This part closes the magnetic circuit at the open end of one phase of a small ten-pole stepper and also carries the terminal block; each motor has two, so 1,000,000 are needed a year. It lies flush in the open end of a cup with a 5.9 mm bore, whose five claws stand at 27° and every 72° (from the right, counter-clockwise, seen from the coil's side), and whose rim has a notch 1.8 mm wide centred 0.3 mm right of the top. A 3.5 mm magnet turns inside, and 0.6 mm bobbin pegs, whose outer sides lie on a 5.06 mm circle, pass through from both halves. The block's top lies in a window of the rim, 3 mm wide and centred at the bottom. The block's slot, 0.74 by 0.34 mm, is centred 0.6 mm right of the bottom, and runs from 2.95 to 3.5 mm below the axis; the block is brittle and must stay on by itself.

The plate needs the same kind of magnetic path as a cup, but stays flat, so a progressive die makes it from 0.3 mm galvanised soft steel. The ring is 5.86 mm across with a 5.1 mm hole, which the pegs centre.

Five claws are turned up from the star inside the ring, at 63° and every 72°, midway between the cup's. They taper from 1.3 to 0.3 mm, with their faces 0.15 mm off the magnet.

A key 1.76 mm wide enters the rim's notch with 0.02 mm a side, and fixes the angle. On the opposite edge a tab 0.7 mm wide reaches 3.5 mm from the axis. Its shank clears the slot, and only a short barb near the tip, 0.84 mm wide, bites 0.05 mm into each end. A tab that was tight along its whole length would risk splitting the block.

The part in FreeCAD (millimetres):

```python
"""Inner yoke."""

import math

import FreeCAD as App
import Part
from FreeCAD import Vector

CAN_D = 6.5
IRON = 0.3
CUP_BORE = CAN_D - 2 * IRON
KEY_X = 0.3
KEY_NOTCH = 1.8
KEY_W = KEY_NOTCH - 0.04
CLAWS = 5  # on each yoke, for ten poles and 18 degree steps
STATOR_BORE = 3.8
YOKE_HOLE = 5.1
YOKE_D = CUP_BORE - 0.04
CLAW_ROOT, CLAW_TIP, CLAW_HEIGHT, CLAW_R = 1.3, 0.3, 1.95, 0.25
CUP_CLAW_ANGLE = 9  # 9 degrees off symmetry, so the reversed half lies 18 degrees on
YOKE_CLAW_ANGLE = 180 - CUP_CLAW_ANGLE - 180 / CLAWS
CLAW_BEND = STATOR_BORE / 2 + IRON + CLAW_R
YOKE_TAB_X, YOKE_TAB_W, YOKE_TAB_REACH = 0.6, 0.7, 3.5
BLOCK_PLAY, BLOCK_PRESS = 0.04, 0.1  # the block clocks the phases: its slots clear the yokes' tabs, and barbs bite into their ends
BARB_W, BARB_LEAD, BARB_LAND = YOKE_TAB_W + BLOCK_PLAY + BLOCK_PRESS, 0.2, 0.08


def claw():
    """One pole claw on +x: its root in the yoke's plane, the knee, and the tapered blade."""
    knee = IRON + CLAW_R
    y = -CLAW_ROOT / 2
    root_end = YOKE_HOLE / 2 + 0.1
    outer_mid = knee * math.sqrt(0.5)
    inner_mid = CLAW_R * math.sqrt(0.5)

    a = Vector(CLAW_BEND - knee, y, knee)
    b = Vector(CLAW_BEND, y, 0)
    c = Vector(root_end, y, 0)
    d = Vector(root_end, y, IRON)
    e = Vector(CLAW_BEND, y, IRON)
    f = Vector(CLAW_BEND - CLAW_R, y, knee)
    section = Part.Wire([
        Part.Arc(a, Vector(CLAW_BEND - outer_mid, y, knee - outer_mid), b).toShape(),
        Part.LineSegment(b, c).toShape(),
        Part.LineSegment(c, d).toShape(),
        Part.LineSegment(d, e).toShape(),
        Part.Arc(e, Vector(CLAW_BEND - inner_mid, y, knee - inner_mid), f).toShape(),
        Part.LineSegment(f, a).toShape(),
    ])
    root = Part.Face(section).extrude(Vector(0, CLAW_ROOT, 0))

    x = STATOR_BORE / 2
    blade = Part.Face(Part.makePolygon([
        Vector(x, -CLAW_ROOT / 2, knee),
        Vector(x, CLAW_ROOT / 2, knee),
        Vector(x, CLAW_TIP / 2, CLAW_HEIGHT),
        Vector(x, -CLAW_TIP / 2, CLAW_HEIGHT),
        Vector(x, -CLAW_ROOT / 2, knee),
    ])).extrude(Vector(IRON, 0, 0))
    return root.fuse(blade)


def yoke_plate():
    """The ring, its key for the cup's notch, and its barbed tab for the terminal block."""
    disc = Part.makeCylinder(YOKE_D / 2, IRON)
    key = Part.makeBox(KEY_W, CAN_D, IRON, Vector(KEY_X - KEY_W / 2, 0, 0))
    key = key.common(Part.makeCylinder(CAN_D / 2, IRON))

    shank, crest, top = YOKE_TAB_W / 2, BARB_W / 2, BARB_LEAD + BARB_LAND
    side = [(shank, 0), (crest, BARB_LEAD), (crest, top), (shank, top + crest - shank), (shank, YOKE_TAB_REACH)]
    outline = side + [(-x, y) for x, y in side[::-1]]
    points = [Vector(YOKE_TAB_X + x, y - YOKE_TAB_REACH, 0) for x, y in outline]
    tab = Part.Face(Part.makePolygon(points + points[:1])).extrude(Vector(0, 0, IRON))

    plate = disc.multiFuse([key, tab])
    return plate.cut(Part.makeCylinder(YOKE_HOLE / 2, IRON)).removeSplitter()


pole = claw()
claws = [
    pole.rotated(Vector(0, 0, 0), Vector(0, 0, 1), YOKE_CLAW_ANGLE + i * 360 / CLAWS)
    for i in range(CLAWS)
]
yoke = yoke_plate().multiFuse(claws).removeSplitter()

result = yoke
Part.show(result)
```
